A robot's hull has a service opening in its sloping nose, through which a hand reaches plugs and brake releases. Design the cover that shuts it.

- Opening: 300 × 160 mm, corner radius 20, in a flat face with 400 × 240 mm free.
- Behind the face lies a frame with M6 threads. From the opening's centre they are at 0, ±81 and ±162 across, each at ±92 along the slope, plus two at (±162, 0).
- Between cover and face lies a soft foam gasket, 2.5 mm thick, on a 24 mm rim. Washers at the screws hold the gap at 1.6 mm.
- It must keep out dust and hose spray (IP65), and come off with hand tools.
- Quantity: 20 a year.

What matters here is that the cover keeps the foam squeezed between the screws, not only at them. At the screws the washers set the squeeze at (2.5 − 1.6) / 2.5 = 36%. The longest span between screws is 92 mm, and soft foam pushes back little, so a flat 3 mm sheet of 5052-H32 is enough. The squeeze midway between screws remains to be checked in a spray test.

The plate is 348 × 208 mm, which covers the whole 24 mm rim round the opening, with 12 mm corner radii. Twelve 6.6 mm holes take the M6 screws, each on the middle of the rim, 12 mm from the edge. Laser cutting makes outline and holes in one setting. There are no folds: a turned edge would add stiffness that the close screws already make unnecessary.

The model, in CadQuery:

```python
"""Hatch cover."""

import cadquery as cq

CLEAR = {3: 3.4, 4: 4.5, 5: 5.5, 6: 6.6, 8: 9, 10: 11, 12: 13.5}
LID_T = 3
HATCH = (300, 160)
HATCH_RIM = 24
HATCH_SCREWS = [(x * (HATCH[0] + HATCH_RIM) / 4, y * (HATCH[1] + HATCH_RIM) / 2) for x in range(-2, 3) for y in (-1, 0, 1) if y or abs(x) == 2]

t = LID_T
hole = CLEAR[6]

result = (
    cq.Workplane("XY")
    .box(*[size + 2 * HATCH_RIM for size in HATCH], t, centered=(True, True, False))
    .edges("|Z")
    .fillet(HATCH_RIM / 2)
    .faces(">Z")
    .workplane(origin=(0, 0, t))
    .pushPoints(HATCH_SCREWS)
    .hole(hole)
)
```
